- Propeller for a small quadcopter, turning clockwise seen from above.
- Needed: about 6.3 N of lift at 7,000 rpm from no more than 0.11 N m. Allow 6.7 N for strength.
- Datum: top of the motor's flange, z = 0.
- Flange: 14 mm across, 2.5 mm thick, two flats 12 mm apart. The flats drive the propeller.
- Stud: 6 mm, plain up to z = 1.5, threaded from z = 3.3 to 10.7.
- Nut: 12 mm hexagon, tightened to 2 N m, about 1,670 N.
- Motor top: 27.5 mm across, at z = -7.
- The next rotor's axis is 325 mm away.
- Two of the craft's four motors turn anticlockwise. They have the same flange, but a right-handed thread and a plain aluminium nut; here the thread is left-handed and the nut black.
- Outdoors, dry; crews replace it often. 2,000 a year.

Crews break propellers, so this one is a plain moulding in glass-filled nylon, stiff enough for thin blades.

It has two blades and is 240 mm across, which leaves 85 mm to an equal neighbour. The pitch is about 127 mm (5 inches): the blade's angle falls from 22 degrees at 49 mm radius to 10.5 degrees at 109 mm. The chord is widest, 28 mm, at 37 to 49 mm. Thickness falls from about 3.3 mm at the hub to 1.1 mm at the tip, and the edges are 0.8 mm, as thin as the melt will fill.

The hub is 18 mm across and 7 mm high. A 3 mm recess with flats 12.2 mm apart fits over the flange and takes the torque, and a 6.1 mm bore centres on the stud's plain foot. The 4 mm above the flange brings the nut past the start of the thread. Its clamp presses on about 105 mm² of flange, 16 MPa.

Both blades have "CW" on top in raised letters, 5 mm high seen from above and 0.3 mm proud, 30 mm from the axis, where the blade moves at a quarter of its tip's speed. Without them nothing would tell this propeller from the anticlockwise one, which fits the same flange; on the wrong motor it pushes down and tips the craft over at take-off. The black nut shows the right motor. The letters only warn: the flange still takes either propeller.

The model, in CadQuery:

```python
"""Propeller CW. z = 0 is the hub's underside, 3 mm below the top of the motor's flange; HUB_Z and FLANGE_TOP are heights above the motor's underside."""

import math
import cadquery as cq

DRAFT = 1
FLANGE_D = 14
FLANGE_AF = 12
FLANGE_TOP = 31.5
HUB_Z, HUB_D, HUB_H, HUB_BORE = 28.5, 18, 7, 6.1
RECESS_H, RECESS_PLAY = FLANGE_TOP - HUB_Z, 0.2  # the recess for the motor's flange
BLADE = [(6, 9.5, 8, 3.4, 0), (12, 11, 18, 3.2, 0), (19, 17, 27, 3, 0.5), (27, 24, 29, 2.8, 1.1), (37, 28, 26, 2.6, 1.4), (49, 28, 22, 2.3, 1.4), (62, 25.5, 18, 2.1, 1.2),
         (76, 22, 15, 1.8, 1), (89, 18, 13, 1.6, 0.8), (100, 15, 11.5, 1.4, 0.6), (109, 12, 10.5, 1.3, 0.5), (116, 8.5, 10, 1.2, 0.4), (120, 4.5, 9.5, 1.1, 0.4)]  # radius, chord, angle, thickness, rise
BLADE_LAND, CAMBER = 0.8, 0.04  # the blades' edges, as thin as the melt will fill
LETTER_R, LETTER_RISE = 30, 0.35  # the rise is along the axis, which makes 0.3 square to the sloping blade
LETTERS = [[(-1.5, 2.5), (-4.3, 2.5), (-5.5, 1.3), (-5.5, -1.3), (-4.3, -2.5), (-1.5, -2.5), (-1.5, -1.7), (-4, -1.7), (-4.7, -1), (-4.7, 1), (-4, 1.7), (-1.5, 1.7)],  # C
           [(-0.5, 2.5), (0.8, -2.5), (1.6, -2.5), (2.5, 0.96), (3.4, -2.5), (4.2, -2.5), (5.5, 2.5), (4.7, 2.5), (3.8, -0.96), (2.9, 2.5), (2.1, 2.5), (1.2, -0.96), (0.3, 2.5)]]  # W


def turn(x, y, angle):
    """The point x, y turned about the origin."""
    c, s = math.cos(math.radians(angle)), math.sin(math.radians(angle))
    return x * c - y * s, x * s + y * c


def blade_lines(hand):
    """For each station from tip to tip: the points of its mean line, and the half thickness at each. hand 1 turns anticlockwise."""
    stations = []
    for side, rows in ((-1, BLADE[::-1]), (1, BLADE)):
        for radius, chord, angle, thickness, rise in rows:
            across, climb = turn(chord, 0, angle)
            points = []
            for s in (0, 0.04, 0.14, 0.3, 0.5, 0.75, 1):
                full = 2.6 * math.sqrt(s) * (1 - s)
                z = HUB_H / 2 + rise + climb * (0.5 - s) + 4 * CAMBER * chord * s * (1 - s)
                points.append((cq.Vector(side * radius, side * hand * across * (0.5 - s), z), (BLADE_LAND + (thickness - BLADE_LAND) * full) / 2, s))
            stations.append(points[::-side * hand])
    return stations


def blade_spline(points, side):
    """The back (1) or face (-1) of one station."""
    return cq.Edge.makeSpline([p + cq.Vector(0, 0, side * half) for p, half, _ in points], parameters=[abs(math.sqrt(s) - math.sqrt(points[0][2])) for _, _, s in points])


def recess_outline(z, grow):
    """The outline of the motor's flange and its flats at height z, grown all round."""
    r, flat = (FLANGE_D + RECESS_PLAY) / 2 + grow, (FLANGE_AF + RECESS_PLAY) / 2 + grow
    x = math.sqrt(r**2 - flat**2)
    return (
        cq.Workplane("XY", origin=(0, 0, z))
        .moveTo(-x, -flat)
        .lineTo(x, -flat)
        .threePointArc((r, 0), (x, flat))
        .lineTo(-x, flat)
        .threePointArc((-r, 0), (-x, -flat))
        .close()
        .val()
    )


def propeller(hand):
    sections = []
    for points in blade_lines(hand):
        back, face = blade_spline(points, 1), blade_spline(points, -1)
        sections.append(cq.Wire.assembleEdges([back, cq.Edge.makeLine(back.endPoint(), face.endPoint()), face, cq.Edge.makeLine(face.startPoint(), back.startPoint())]))
    r, lean = HUB_D / 2, 0.1
    hub = (
        cq.Workplane("XZ")
        .polyline([(0, 0), (r - lean - 0.5, 0), (r - lean, 0.5), (r, HUB_H / 2), (r - lean, HUB_H - 0.5), (r - lean - 0.5, HUB_H), (0, HUB_H)])
        .close()
        .revolve(360, (0, 0), (0, 1))
    )
    # the recess for the motor's flange and its flats
    recess = cq.Solid.makeLoft([recess_outline(RECESS_H, 0), recess_outline(0, RECESS_H * math.tan(math.radians(DRAFT)))])
    bore = cq.Workplane("XY").circle(HUB_BORE / 2).extrude(HUB_H)
    return cq.Workplane(obj=cq.Solid.makeLoft(sections)).union(hub).cut(cq.Workplane(obj=recess)).cut(bore)


def raised_letter(corners, body):
    """A letter on the blade along +x: the body itself, raised inside the letter's outline. It is so low that its sides need no draft."""
    return (
        cq.Workplane("XY", origin=(LETTER_R, 0, 0))
        .polyline(corners)
        .close()
        .extrude(2 * HUB_H)
        .intersect(body.translate((0, 0, LETTER_RISE)))
    )


prop = propeller(1).mirror("XZ")
mark = [raised_letter(corners, prop) for corners in LETTERS]  # made after the mirroring, so that it reads the right way round
for letter in mark:
    prop = prop.union(letter).union(letter.rotate((0, 0, 0), (0, 0, 1), 180))

result = prop
```
